Datum: the point where a robot wrist's bend axis and tool axis cross at right angles.

- The body swings between two cheeks 110 mm apart; a wall stands 137 mm behind the datum.
- On the bend axis: two steel trunnions, Ø58 pilots, flat ends 47.5 mm from the datum. One has eight M6 on Ø38, the other six M5 on Ø42.
- On the tool axis: a bearing housing with a Ø85 spigot, flange face 66 mm ahead, eight M5 on Ø94. Its 80 mm bearing sits 58 mm ahead.
- Inside: two bevel gears, Ø70, one on each axis, between 21 and 48 mm from the datum. One shaft's far end runs in a 28 mm bearing at the eight-screw side.
- Peak torque 130 N m about the bend axis, 70 N m about the tool axis.
- Oil-filled, light, 1,500 a year.

Two gears at right angles need a room that no straight core can leave. The body is therefore gravity die cast in A356 round a sand core.

- It is 106 mm wide, which leaves 2 mm at each cheek. The rear corners are cut back and rounded, and stay far inside the 137 mm limit.
- The room is about Ø74 along both axes, 2 mm clear of the gears. The back wall is 10 mm, and 8.5 mm where the room round the bend axis reaches further back.
- Registers for trunnions and housing are bored after casting, since they set how the gears meet.
- Eight M6 at 9 kN each hold by friction 8 × 9 × 0.15 × 19 mm = 205 N m, above the 130 N m peak. Each has at least 11 mm of thread before the hole meets the room, nearly twice its diameter, because aluminium is soft.
- Each trunnion seat has a face groove for an O-ring, which keeps the oil in.

The part in CadQuery (millimetres):

```python
"""Wrist body."""

import math
import cadquery as cq

WAYS = {"+X": (1, 0, 0), "+Y": (0, 1, 0), "-Y": (0, -1, 0)}
PITCH = {5: 0.8, 6: 1}
LEAD_IN = 0.6
STOCK = 3
SHIM = 0.5
CORD = 2
GROOVE = 1.6
PRESS = 0.02
MITRE_BACK = 48
MITRE_HUB = 28.8
J6_BEARING = (50, 80, 13)
NOSE_BEARING = (15, 28, 7)


def housing(bearing):
    return bearing[1] - (PRESS if bearing[1] > 40 else PRESS / 2)


WRIST_HALF, WRIST_FRONT, WRIST_BACK, WRIST_ROOM, J6_BEARING_X, J6_PILOT = 53, 66, -46, 37, 58, 85
J6_REGISTER, MITRE_ROOM = J6_BEARING_X + 1, 40  # an O-ring lies on the register's floor, under the end of the housing's spigot
TRUNNION_SEAT, TRUNNION_PILOT, TRUNNION_O_RING = MITRE_BACK - SHIM, 58, 52


def seat(way, distance):
    """A workplane on a face, its z pointing out of the face."""
    normal = cq.Vector(*WAYS[way])
    return cq.Workplane(cq.Plane(normal * distance, (0, 1, 0) if way[1] == "X" else (1, 0, 0), normal))


def spun(profile, places):
    """Round pieces from points (diameter, z), one at each place."""
    piece = (
        cq.Workplane("XZ")
        .polyline([(d / 2, z) for d, z in profile])
        .close()
        .revolve(360, (0, 0, 0), (0, 1, 0))
        .val()
    )
    return places.eachpoint(lambda place: piece.moved(place), True)


def fitted_bore(place, d, depth):
    """A bore with a lead-in at its mouth."""
    return spun([(0, -depth), (d, -depth), (d, -LEAD_IN), (d + 2 * LEAD_IN, 0), (0, 0)], place)


def taps(places, d, depth):
    """Tapped holes, each with its drilled end."""
    drill, drilled = round(d - PITCH[d] + 0.01, 1), depth + 3 * PITCH[d]
    tip = drilled + drill / 2 * math.tan(math.radians(20))
    return spun([(0, -tip), (drill, -drilled), (drill, -depth), (d, -depth), (d, 0.5), (0, 0.5)], places)


def groove(place, bore):
    """A face groove for an O-ring."""
    return place.circle((bore + 2 * CORD + 0.7) / 2).circle((bore - 0.7) / 2).extrude(-GROOVE)


def octagon(half_y, half_z, corner, radius):
    points = [
        (-half_y, corner - half_z),
        (corner - half_y, -half_z),
        (half_y - corner, -half_z),
        (half_y, corner - half_z),
        (half_y, half_z - corner),
        (half_y - corner, half_z),
        (corner - half_y, half_z),
        (-half_y, half_z - corner),
    ]
    return cq.Sketch().polygon(points + points[:1]).vertices().fillet(radius)


# body
wrist = (
    cq.Workplane("YZ")
    .placeSketch(
        octagon(57, 56, 8, 12).moved(cq.Location((0, 0, WRIST_FRONT + STOCK))),
        octagon(54.5, 52, 26, 12).moved(cq.Location((0, 0, WRIST_BACK))),
    )
    .loft(ruled=True)
    .faces("<X")
    .edges()
    .fillet(9)
)

# cores
room = (
    cq.Workplane("XY")
    .polyline([
        (WRIST_BACK + 10, 0),
        (WRIST_BACK + 10, WRIST_ROOM - 0.5),
        (WRIST_FRONT + 6, WRIST_ROOM),
        (WRIST_FRONT + 46, WRIST_ROOM - 3),
        (WRIST_FRONT + 46, 0),
    ])
    .close()
    .revolve(360, (0, 0, 0), (1, 0, 0))
    .faces("<X")
    .edges()
    .fillet(10)
)
mitre_room = (
    seat("+Y", MITRE_ROOM)
    .circle(WRIST_ROOM + 0.5)
    .extrude(-MITRE_ROOM - 4)
    .faces("<Y")
    .edges()
    .fillet(3)
    .faces(">Y")
    .edges()
    .fillet(8)
)
wrist = wrist.cut(room.union(mitre_room))

# front and side faces
wrist = wrist.intersect(cq.Workplane("XY").box(200, 2 * WRIST_HALF, 200).translate((WRIST_FRONT - 100, 0, 0)))

# J6 housing register, shim recess and screws
wrist = (
    wrist.cut(fitted_bore(seat("+X", WRIST_FRONT), J6_PILOT, WRIST_FRONT - J6_REGISTER))
    # its shim is peeled so that the housing nips the outer ring by 0.02
    .cut(seat("+X", J6_BEARING_X - SHIM).circle((J6_BEARING[1] + 0.4) / 2).extrude(J6_REGISTER - J6_BEARING_X + SHIM + 1))
    .cut(taps(seat("+X", WRIST_FRONT).polarArray(94 / 2, 22.5, 360, 8), 5, 12))
)

# J5 trunnion register, nose bearing seat, O-ring groove and screws
wrist = (
    wrist.cut(fitted_bore(seat("-Y", WRIST_HALF), TRUNNION_PILOT, WRIST_HALF - TRUNNION_SEAT))
    .cut(fitted_bore(seat("-Y", TRUNNION_SEAT), housing(NOSE_BEARING), 19.5))
    .cut(groove(seat("-Y", TRUNNION_SEAT), TRUNNION_O_RING))
    .cut(taps(seat("-Y", TRUNNION_SEAT).polarArray(38 / 2, 22.5, 360, 8), 6, 21.5))
)

# J6 trunnion register, mitre hub clearance, O-ring groove and screws
wrist = (
    wrist.cut(fitted_bore(seat("+Y", WRIST_HALF), TRUNNION_PILOT, WRIST_HALF - TRUNNION_SEAT))
    # it holds the gear in line for its shaft
    .cut(seat("+Y", TRUNNION_SEAT - 14).circle((MITRE_HUB + 0.6) / 2).extrude(14 + 1))
    .cut(groove(seat("+Y", TRUNNION_SEAT), TRUNNION_O_RING))
    .cut(taps(seat("+Y", TRUNNION_SEAT).polarArray(42 / 2, 30, 360, 6), 5, 12))
)

result = wrist
```
